At the top of a fuse tube, this fitting seats the fuse link, takes a screwed contact cap and gives the line worker's stick something to pull. Take the tube's top end and axis as datum. The tube is 24.8 mm in diameter, bonded in, with a 5 mm cross pin 18 mm down and 12 mm ahead of the axis. The link's 19 mm washer rests 26 mm up, and its shank passes a 13 mm bore. The cap has an M22 x 1.5 thread and its skirt ends 14 mm up. Guide bars leave 35 mm between them at the tube's top. A fixed strap face, 21.2 mm behind the axis and running upward from 10 mm down, must stop the tube if it is slammed shut. The stick needs a 26 mm hole ahead of the tube and pulls with up to 200 N. It hangs outdoors; 30,000 are made a year.

A ring, a socket and a threaded neck in one weatherproof piece suit an investment casting in CuAl10 bronze. The socket, neck, thread and pin hole are machined.

The body is 33 mm in diameter, at least 1 mm clear of each guide bar. Its 25 mm socket takes 35 mm of tube. Above it the neck narrows to 20 mm, then carries the M22 thread up to the link's seat. The 13 mm bore is too small for the washer, so the cap clamps the link there.

The ring is 46 mm outside and 38 mm inside, easy to find with a stick, and stands 54 mm ahead. At 200 N its 4 x 7 mm section, with rounded edges, sees about 80 MPa (M = F R / π). A 4 mm web ties it to the body.

Behind, a 10 mm wide pad stands 19 mm from the axis and meets the strap after 2.2 mm of overtravel.

The part in build123d (millimetres):

```python
"""Upper ferrule. The origin is on the tube's axis, 35 mm below its top end; x points ahead and z up."""

from build123d import *

PIN_D = 5
PIN_X = 12
TUBE_Z = 33
TUBE_L = 256
BORE_D = 13
SOCKET_BORE, PIN_BOSS_D, PIN_BOSS_L = 25, 10, 25
UPPER_Z, UPPER_D, UPPER_H, UPPER_PIN, UPPER_FILLET = 254, 33, 39, 17, 4
UPPER_DEPTH = TUBE_Z + TUBE_L - UPPER_Z
NECK_D = 20
THREAD_FROM = 50
NECK_TOP = 61
THREAD_D = 22
RING_X, RING_D, RING_BORE, RING_W, RING_FILLET, WEB_T = 54, 46, 38, 7, 1.4, 4
WEB = [(0, 0), (32, 0), (39, 16), (38, 18), (29, 26), (0, 26)]
PAD_X, PAD_W, PAD_H, PAD_R = -19, 10, 34, 1.5  # meets the hook strap on overtravel
UP = (Align.CENTER, Align.CENTER, Align.MIN)
ALONG_Y = (90, 0, 0)


def outline(points, radius=0, corners=None):
    """A polygon with the given corners, or all of them, rounded."""
    with BuildSketch(mode=Mode.PRIVATE) as sketch:
        with BuildLine():
            Polyline(points, close=True)
        make_face()
        if radius:
            fillet(near(sketch, corners or points), radius)
    return sketch.sketch


def near(sketch, points):
    return [sketch.vertices().sort_by_distance((*point, 0))[0] for point in points]


def turned(profile):
    with BuildPart(mode=Mode.PRIVATE) as part:
        with BuildSketch(Plane.XZ):
            add(profile)
        revolve(axis=Axis.Z)
    return part.part


def across(profile, width, y=0):
    """A side view in XZ, extruded evenly about y."""
    return extrude(Plane.XZ.offset(-y) * profile, width / 2, both=True, mode=Mode.PRIVATE)


def pin_hole(z):
    with Locations(Location((PIN_X, 0, z), ALONG_Y)):
        Hole(PIN_D / 2)


stock = 0

with BuildPart() as ferrule:
    with Locations((RING_X, 0, 0)):
        Cylinder(RING_D / 2, RING_W, rotation=ALONG_Y)
        Cylinder(RING_BORE / 2, RING_W, rotation=ALONG_Y, mode=Mode.SUBTRACT)
    fillet(ferrule.edges().filter_by(GeomType.CIRCLE), RING_FILLET)
    add(turned(outline([(0, 0), (UPPER_D / 2, 0), (UPPER_D / 2, UPPER_H), (0, UPPER_H)], UPPER_FILLET, [(UPPER_D / 2, UPPER_H)])))
    add(across(outline(WEB), WEB_T))
    add(across(outline([(0, 0), (PAD_X, 0), (PAD_X, PAD_H), (0, PAD_H)], PAD_R, [(PAD_X, 0), (PAD_X, PAD_H)]), PAD_W))
    with Locations((PIN_X, 0, UPPER_PIN)):
        Cylinder(PIN_BOSS_D / 2, PIN_BOSS_L, rotation=ALONG_Y)
    if stock:
        Cylinder(THREAD_D / 2 + stock, NECK_TOP + stock, align=UP)
    else:
        neck, crest = NECK_D / 2, THREAD_D / 2
        add(turned(outline([(0, 0), (neck, 0), (neck, THREAD_FROM - 1), (crest, THREAD_FROM), (crest, NECK_TOP - 1), (neck, NECK_TOP), (0, NECK_TOP)])))
        pin_hole(UPPER_PIN)
    Cylinder(SOCKET_BORE / 2 - stock, UPPER_DEPTH - stock, align=UP, mode=Mode.SUBTRACT)
    Hole(BORE_D / 2)

result = ferrule.part
```
